- Sprung arm that carries the left driven wheel of an indoor robot; 60 a year.
- Datum: pivot axis; x outward from the robot's centre plane, in mm.
- Pivot: two bushes, 14 outside with 1 mm flanges, between fork faces at x 66.5 and 134.5.
- Gearmotor: 80 square, face at x 128; axle 100 behind and 39 above the pivot; pilot 50 x 8; four M6 on a 70 circle. The wheel's bearing housing, flange 86, bolts on from outside and needs 3 mm of the pilot.
- Spring, 28 diameter: x 158, 160 behind, lower end 14 above the pivot, round a fixed upright 12 mm rod.
- Rubber buffer, 20 diameter: x 158, 188 behind.
- Wheel's inner face: x 180.
- Swing: 8.2° down, 8.6° up.
- At the tyre, x 200: 320 N upward, 133 N forward.

One folded sheet can do all three jobs, so I laser-cut it from 5 mm S355. That thickness leaves 3 mm of the gearhead's pilot for the housing.

The web lies between gearhead and housing, clamped by their four screws. Ahead of the pivot the sheet folds round into a U, whose second leg holds the inner bush. Both seats are drilled and reamed in line after folding. At the tail a foot folds outward under spring and buffer, and ends at x 175, clear of the wheel.

The tyre stands 69.5 mm outside the web and twists it. On the buffer, 320 N leaves 17.5 N m to pass through the 32 x 5 section ahead of the pivot: about 73 MPa in shear. The 133 N forward adds some 70 MPa of bending there. Together that counts as about 145 MPa, under half of what S355 bears.

The rod is fixed while the foot swings, so its hole is a slot, 20 x 15. The bends have a 7.5 mm inner radius.

The model, in build123d:

```python
"""Swing bracket left."""

import functools
from build123d import *

CORNERS = [(-1, -1), (1, -1), (-1, 1), (1, 1)]
AXLE_Y = 24
AXLE_Z = 75
GEAR_FACE = 128
GEAR_PILOT = 50
GEAR_CIRCLE = 70
GEAR_SCREWS = [(sx * GEAR_CIRCLE / 8**0.5, sy * GEAR_CIRCLE / 8**0.5) for sx, sy in CORNERS]
SWING_T, SWING_ARM, SWING_WIDTH, SWING_NECK, SWING_BELLY, SWING_BEND = 5, 100, 65, 32, 26, 7.5
PIVOT_Y, PIVOT_Z = AXLE_Y - SWING_ARM, 36  # low, so that the drive's thrust adds only 0.36 of itself to the wheel's load
AXLE_RISE = AXLE_Z - PIVOT_Z
BUSH_D = 14
HOUSING_X = GEAR_FACE + SWING_T
HOUSING_FLANGE = 86
SPRING_X, SPRING_Y, BUFFER_Y, SEAT_Z = 158, AXLE_Y + 60, AXLE_Y + 88, 50
ROD_D = 12


def pegs(frame, spots, d, low=-50, high=50):
    """Cylinders square to frame, for bosses and holes."""
    return [Solid.make_cylinder(d / 2, high - low, Plane(frame.from_local_coords((x, y, low)), frame.x_dir, frame.z_dir)) for x, y in spots]


def folded(path, t, inner=None):
    """Section of sheet whose middle follows path, bent at an inner radius of one thickness unless another is given."""
    points = [Vector(p) for p in path]
    ways = [(b - a).normalized() for a, b in zip(points, points[1:])]
    sides, radii = ([], []), []
    for point, a, b in zip(points, [ways[0], *ways], [*ways, ways[-1]]):
        across = Vector(-a.Y - b.Y, a.X + b.X) * (t / 2 / (1 + a.dot(b)))
        for side, way in zip(sides, (1, -1)):
            side.append(point + across * way)
            if abs(a.cross(b).Z) > 0.01:
                radii.append((side[-1], (inner or t) + (0 if a.cross(b).Z * way > 0 else t)))
    face = Face(Wire.make_polygon(sides[1] + sides[0][::-1]))
    for corner, radius in radii:
        face = face.fillet_2d(radius, [face.vertices().sort_by_distance(corner)[0]])
    return face


@functools.cache
def make_swing_bracket_left():
    """Its x axis is the pivot's. The web carries the drive; the tail's foot takes the spring and the buffer."""
    web, ear = GEAR_FACE + SWING_T / 2, HOUSING_X - SWING_WIDTH + SWING_T / 2
    seat, tail = SEAT_Z - PIVOT_Z - SWING_T / 2, (SPRING_Y - PIVOT_Y - 15, BUFFER_Y - PIVOT_Y + 14)
    heel = seat + SWING_T / 2 + SWING_BEND
    with BuildPart() as bracket:
        with BuildSketch():
            add(folded([(web, 16), (web, -22.5), (ear, -22.5), (ear, 16)], SWING_T, SWING_BEND))
        extrude(amount=SWING_NECK / 2, both=True)
        with BuildSketch(Plane.YZ.offset(GEAR_FACE)):
            with Locations((SWING_ARM, AXLE_RISE)):
                Circle(HOUSING_FLANGE / 2)
            Polygon((-10, SWING_NECK / 2), (-10, -SWING_NECK / 2), (16, -SWING_NECK / 2), (SWING_ARM, AXLE_RISE - HOUSING_FLANGE / 2), (SWING_ARM - 30, AXLE_RISE + 15), (0, SWING_BELLY), align=None)
            Polygon((SWING_ARM, heel), (tail[1], heel), (tail[1], heel + 2 * SWING_T), (SWING_ARM, AXLE_RISE + 10), align=None)
        extrude(amount=SWING_T)
        with BuildSketch(Plane.XZ.offset(-tail[1])):
            add(folded([(web, heel + 2 * SWING_T), (web, seat), (SPRING_X + 17, seat)], SWING_T, SWING_BEND))
        extrude(amount=tail[1] - tail[0])
        with BuildSketch(Plane.XY.offset(seat)):
            with Locations((SPRING_X, SPRING_Y - PIVOT_Y + 2)):
                SlotOverall(ROD_D + 8, ROD_D + 3, rotation=90)
        extrude(amount=SWING_T, both=True, mode=Mode.SUBTRACT)
        add(pegs(Plane.YZ, [(0, 0)], BUSH_D, 0, 140) + pegs(Plane.YZ, [(SWING_ARM, AXLE_RISE)], GEAR_PILOT + 0.6, 0, 140), mode=Mode.SUBTRACT)
        add(pegs(Plane.YZ, [(SWING_ARM + y, AXLE_RISE + z) for y, z in GEAR_SCREWS], 6.6, 0, 140), mode=Mode.SUBTRACT)
    return bracket.part


result = make_swing_bracket_left()
```
